- Job: closes the top of a low switchgear cabinet in a disc finishing line, below a drum of finished discs.
- Datum: the cabinet's front left corner; X to the right, Y to the rear, in mm.
- The frame below has M6 threads at X 80 and 830, each at Y 52 and 450.
- The drum's M6 screws pass at X 230 and 600, Y 52 and 450, into the same rails, which carry its weight.
- Three wall brackets screw down at X 32; Y 290, 680 and 1,040 (M6).
- A safety switch uses M4 threads at X 815 and 837, Y 33.
- Frame legs, 60 mm square, rise from X 890 on the right and, at the rear, from X 510 and Y 1,028.
- The front door below, and the side panel, end under this cover. The rear wall's inner face is at Y 1,088.
- Indoor use; 80 a year.

The drum and the brackets clamp this cover directly to the rails, so it only has to close the cabinet and lie flat. One laser-cut sheet of 2 mm DC01 does that, with no bends that would hold the drum off the rails. It is powder coated.

The sheet measures 884 × 1,088 mm. Its right edge stays 6 mm clear of the legs, and a notch in the rear edge, from X 504 to 576, leaves 6 mm in front of the leg there and on both sides of it. A plainer cut-out that ran on to the right edge would leave an opening of 320 × 66 mm between that leg and the next, and the cabinet wouldn't be closed. So the sheet to the right of the notch runs back to Y 1,088, and it slides in from the front, as the leg bars its way from the side.

Holes are generous because the frame is welded: 7 mm for the cover's own M6 screws and the brackets, 8 mm for the drum's, and 6 mm for the M4 screws of the switch. Each can then find its thread.

Behind the rail at Y 450 the sheet spans more than half a metre without ribs, and right of X 510, where no rail runs under its rear edge, its corner hangs free and sags by up to some 20 mm: so much a 2 mm strip, held at the rail alone, drops over 608 mm by its own weight. Nothing stands there, and it isn't a step for fitters.

The part in OpenSCAD (millimetres):

```openscad
// Plinth top. X counts from the middle of the line's front, 930 to the right of the brief's datum; the underside is at Z 0.

$fn = 96;

HALF = 930;  // half the front's length
DEPTH = 1090;
SHEET = 2;
TUBE = 60;
DOOR_DEEP = 20;
FRAME_Y = DOOR_DEEP + 2;  // the frame's front face
FRONT_Y = FRAME_Y + TUBE / 2;
MIDDLE_Y = 450;
REAR_Y = DEPTH - SHEET - TUBE / 2;
RIGHT_X = HALF - SHEET - TUBE / 2;
LEFT_X = -RIGHT_X;
END_X = -390;
SPLIT_X = -10;
SPAN_Y = [FRONT_Y + TUBE / 2, REAR_Y - TUBE / 2];
PLINTH_SCREWS_X = [-850, -100];
DRUM_SCREWS_X = [-700, -330];
LEFT_CLEATS_Y = [290, 680, 1040];
SEAM_X = SPLIT_X - TUBE / 2;
GUARD_HOLES = [[-11, 0], [11, 0]];
FLAP_SWITCH = [-104, 33];
eps = 0.01;

FLAP_SWITCH_SCREWS = [for (p = GUARD_HOLES) FLAP_SWITCH + p];
PLINTH_SCREWS = [for (x = PLINTH_SCREWS_X, y = [FRONT_Y, MIDDLE_Y]) [x, y]];
DRUM_SCREWS = [for (x = DRUM_SCREWS_X, y = [FRONT_Y, MIDDLE_Y]) [x, y]];
LEFT_WALL_SCREWS = [for (y = LEFT_CLEATS_Y) [LEFT_X, y]];
STEP_X = END_X - TUBE / 2;

module holes(d, depth, points) {
    for (p = points)
        translate([p[0], p[1], -eps])
            cylinder(d = d, h = depth + 2 * eps);
}

// rounds outer and inner corners alike
module outline(points, r) {
    offset(r = r) offset(r = -2 * r) offset(delta = r)
        polygon(points);
}

module plate(points, t, r) {
    linear_extrude(t) outline(points, r);
}

difference() {
    // the notch goes round the rear leg only, so that the sheet closes the top on both sides of it
    plate([
        [-HALF, 0],
        [SEAM_X - 6, 0],
        [SEAM_X - 6, DEPTH - SHEET],
        [STEP_X + TUBE + 6, DEPTH - SHEET],
        [STEP_X + TUBE + 6, SPAN_Y[1] - 6],
        [STEP_X - 6, SPAN_Y[1] - 6],
        [STEP_X - 6, DEPTH - SHEET],
        [-HALF, DEPTH - SHEET]
    ], SHEET, 2);
    holes(7, SHEET, concat(PLINTH_SCREWS, LEFT_WALL_SCREWS));
    holes(8, SHEET, DRUM_SCREWS);
    holes(6, SHEET, FLAP_SWITCH_SCREWS);
}
```
